The front axle of a robotic mower rocks on a pin held in a 40 mm boss, which is welded through the frame's 6.35 mm front plate and stands 17 mm out behind it. A knock of 750 N from ahead on one front wheel, 364 mm off the centre line, tries to twist that boss about a vertical axis, and the plate alone is too limp. We need a part that carries this twist into the two frame rails.

The rails are box tubes 50.8 mm high that butt against the plate's back, with their inner faces 190.6 mm apart. The boss's underside lies 36 mm above the rails' lower edge, on the centre line. A rubber bellows leaves about 41 mm of room behind the plate. Plate, boss and rails are mild steel. We build 800 frames a year.

The twist is 750 × 0.364 = 273 N m about a vertical axis, so the metal must be deep fore and aft. A plate lying flat between the rails does that; the same plate on edge would bend like the front plate.

It is laser-cut from 6.35 mm S235, the front plate's own thickness, and welds to plate and rails without preparation. Its length of 190.6 mm fills the space between the rails. It lies directly under the boss, so the path from the pin is short. But welds to plate and rails alone leave the rib only touching the boss, and the twist would have to pass through the limp plate. So rib and boss are welded together too, with a throat of 6 mm on each side of their line of contact, over the full 17 mm that the boss stands out; the boss's end face stays free of weld. These two welds lie about 22 mm apart, so the twist loads each with 273 / 0.022 = 12.4 kN along the boss. Over about 100 mm² of throat that is 124 MPa in shear, where mild steel yields at 136.

A depth of 36 mm leaves 5 mm to the bellows. With half the twist going to each rail, the rib sees 137 N m at its middle. Its section modulus is 6.35 × 36² / 6 = 1372 mm³, which gives 100 MPa even if the front plate helps with nothing. Mild steel yields at 235. A plain rectangle is enough: no holes, no bends.

CAD program (build123d, mm):

```python
"""Front rib. Between the rails, under the boss; it carries a knock on one caster."""

import math
from build123d import *

THICK = 6.35
TUBE = 25.4
RAIL_Y = 108


def outline(corners, inset=0.0):
    """A face from corners (u, v) or (u, v, radius), shrunk all round by inset."""
    points = [Vector(c[0], c[1]) for c in corners]
    hand = math.copysign(1, sum(a.cross(b).Z for a, b in zip(points, points[1:] + points[:1])))
    runs = []
    for k, corner in enumerate(corners):
        come, go = (points[k] - points[k - 1]).normalized(), (points[(k + 1) % len(points)] - points[k]).normalized()
        turn = math.atan2(come.cross(go).Z, come.dot(go))
        at = points[k] + Vector(0, 0, hand).cross(come + go) * (inset / (1 + come.dot(go)))
        radius = corner[2] - inset * math.copysign(1, turn * hand) if len(corner) > 2 and corner[2] else 0
        reach = max(radius, 0) * math.tan(abs(turn) / 2)
        runs.append((at - come * reach, come, at + go * reach))
    edges = []
    for (start, way, end), following in zip(runs, runs[1:] + runs[:1]):
        if (end - start).length > 1e-6:
            edges.append(Edge.make_tangent_arc(start, way, end))
        if (following[0] - end).length > 1e-6:
            edges.append(Edge.make_line(end, following[0]))
    face = Face(Wire(edges))
    return face if face.normal_at().Z > 0 else -face


def oblong(length, width, radius=0, x=0, y=0):
    return [(x + a * length / 2, y + b * width / 2, radius) for a, b in ((-1, -1), (1, -1), (1, 1), (-1, 1))]


def rod(d, start, way, length):
    return Solid.make_cylinder(d / 2, length, Plane(start, z_dir=way))


def holes(d, spots, z0=-1, z1=20):
    return [rod(d, (x, y, z0), (0, 0, 1), z1 - z0) for x, y, *_ in spots]


def flat(corners, thickness, *bores):
    """A cut plate on z = 0; each bore is (diameter, spots)."""
    with BuildPart() as plate:
        extrude(outline(corners), thickness)
        for d, spots in bores:
            add(holes(d, spots), mode=Mode.SUBTRACT)
    return plate.part


result = flat(oblong(36, 2 * RAIL_Y - TUBE, 0, 18), THICK)  # welded to plate, rails and boss
```
